A slotted turret that holds crimped terminals is turned by hand on this upright axle, which passes the pull into a steel arm: 500 N in use and 1,500 N at a stall, acting sideways 19.5 mm above the arm's top. The arm is 16.5 mm thick with a 10 H7 bore, and a coupling turns 11.5 mm below it. Above the arm come a 0.8 mm spring washer and the turret, whose 10 H7 bore ends 13.5 mm above the arm's top; there a pin with an M6 thread, 8.5 mm long, is tightened on the axle's end and keeps the turret on, while leaving it free to turn. It is greased once a year, and 300 are made in that time.

The bending is worst at the arm's top, where the drilled hole for the pin still reaches. At 500 N, 500 × 19.5 = 9.75 N·m gives 107 MPa on a 9.96 mm shaft with a 5 mm hole. A stall gives 320 MPa, at which mild steel would yield. I therefore use heat-treated 42CrMo4.

The lower 16 mm measure 10.03 mm and are pressed into the arm, so the axle has no play there. A head, 13 mm across and 2 mm thick, stops the axle against the arm's underside and keeps it from being drawn upward. It stays 9.5 mm clear of the coupling.

The upper part is 9.96 mm, which leaves 0.04 mm for the turret to run in grease. It ends level with the turret's bore, so the pin tightens on the axle and does not clamp the turret. The M6 thread is 10.5 mm deep.

Journal, press seat and thread are turned in one chucking. The steel stays bare, as plating would eat into both fits.

The part in OpenSCAD (millimetres):

```openscad
// Turret axle. Carries the pull. It is pressed up through the arm before that meets the load cell, and stays there. z = 0 is the head's face.

$fn = 96;
eps = 0.01;

PITCH = 1;  // M6, ISO metric coarse
CORE = 5;  // M6 tap drill
EDGE = 0.3;  // broken edges
MOUTH = 0.5;  // lead-ins of seats and spigots
RUN = 0.04;  // running clearance, taken off the shaft
PRESS = 0.03;  // interference of a turned seat, u6 in H7
DECK_H = 60;
TURRET_FLOOR = 11;
TURRET_FOOT = DECK_H + 5;
// the turret's axle, pressed through the arm
AXLE_D = 10;
AXLE_HEAD_D = 13;
AXLE_HEAD_T = 2;
PIN_THREAD = 6;
PIN_TAP_L = 10.5;
ARM_TOP = DECK_H + 2.5;
ARM_FOOT = 46;
ARM_DEEP = ARM_TOP - ARM_FOOT;
AXLE_L = TURRET_FOOT + TURRET_FLOOR - ARM_FOOT;

// A profile of [diameter, z], revolved about z.
module turned(points) {
    rotate_extrude()
        polygon([for (p = points) [p[0] / 2, p[1]]]);
}

module bore(d, depth) {
    translate([0, 0, -depth])
        cylinder(d = d, h = depth + eps);
}

// A blind hole that ends in the drill's point.
module drilled(d, depth) {
    turned([[0, eps], [d, eps], [d, -depth], [0, -depth - 0.3 * d]]);
}

// A blind thread, drilled three pitches deeper.
module tapped(m, depth) {
    bore(m, depth);
    drilled(CORE, depth + 3 * PITCH);
}

AXLE_OUTLINE = [
    [AXLE_D - RUN - 2 * EDGE, AXLE_L],
    [AXLE_D - RUN, AXLE_L - EDGE],
    [AXLE_D - RUN, ARM_DEEP],
    [AXLE_D + PRESS, ARM_DEEP - MOUTH],
    [AXLE_D + PRESS, 0]
];

difference() {
    turned(concat(
        [[0, AXLE_L]],
        AXLE_OUTLINE,
        [
            [AXLE_HEAD_D, 0],
            [AXLE_HEAD_D, EDGE - AXLE_HEAD_T],
            [AXLE_HEAD_D - 2 * EDGE, -AXLE_HEAD_T],
            [0, -AXLE_HEAD_T]
        ]
    ));
    translate([0, 0, AXLE_L])
        tapped(PIN_THREAD, PIN_TAP_L);
}
```
